When a robot's axes are set to zero, small pointers on either side of a joint are brought tip to tip by eye, to show which turn of the motor is the right one. They sit on painted castings and blackened steel rims, on flat faces or on cylinders down to 77 mm radius, where the shortest place is 14 mm long before its edge rounds off; one motor turn moves the tips by at least 4 mm. Eleven go on each robot, a pair at each of five joints and one at the base joint, which is read against a notch in a plate. That is 16,500 a year, and they must stay legible through oil, dust and cleaning.

Legible for years means a shape, not print, so the mark is a small arrow of bare 304 stainless steel. It is laser-cut from 1 mm sheet and tumbled to take off the burr.

One motor turn is at least 4 mm, so the eye only has to judge to within 2 mm; a plain point does that easily. The point is 4 mm long on a body 10 mm wide. The whole mark is 12 mm long and fits the 14 mm place with 2 mm of room to align it.

It is bonded on, because screw holes in eleven rims and castings would cost more than the marks. On the 77 mm cylinder a flat piece 10 mm wide stands off by 5² / (2 × 77) = 0.16 mm at its edges, which the adhesive fills. The two rear corners are rounded by 1 mm.

The part in build123d (millimetres):

```python
"""Witness mark."""

import math
from build123d import *

Z = Vector(0, 0, 1)


def outline(points):
    """A face in XY through (u, v) corners; a third figure rounds that corner."""
    edges, stops = [], []
    for k, p in enumerate(points):
        here = Vector(*p[:2])
        if len(p) < 3 or not p[2]:
            stops.append((here, None, here))
            continue
        back, on = ((Vector(*points[i % len(points)][:2]) - here).normalized() for i in (k - 1, k + 1))
        half = math.acos(back.dot(on)) / 2
        run = p[2] / math.tan(half)
        stops.append((here + back * run, here + (back + on).normalized() * (p[2] / math.sin(half) - p[2]), here + on * run))
    for (start, middle, end), (following, _, _) in zip(stops, stops[1:] + stops[:1]):
        if middle is not None:
            edges.append(Edge.make_three_point_arc(start, middle, end))
        if (following - end).length > 1e-6:
            edges.append(Edge.make_line(end, following))
    return Face(Wire(edges))


MARK = (12, 10, 1)

long, wide, thick = MARK
with BuildPart() as mark:  # its point is read against that of its partner
    extrude(outline([(0, 0), (-4, wide / 2), (-long, wide / 2, 1), (-long, -wide / 2, 1), (-4, -wide / 2)]), thick, Z)

result = mark.part
```
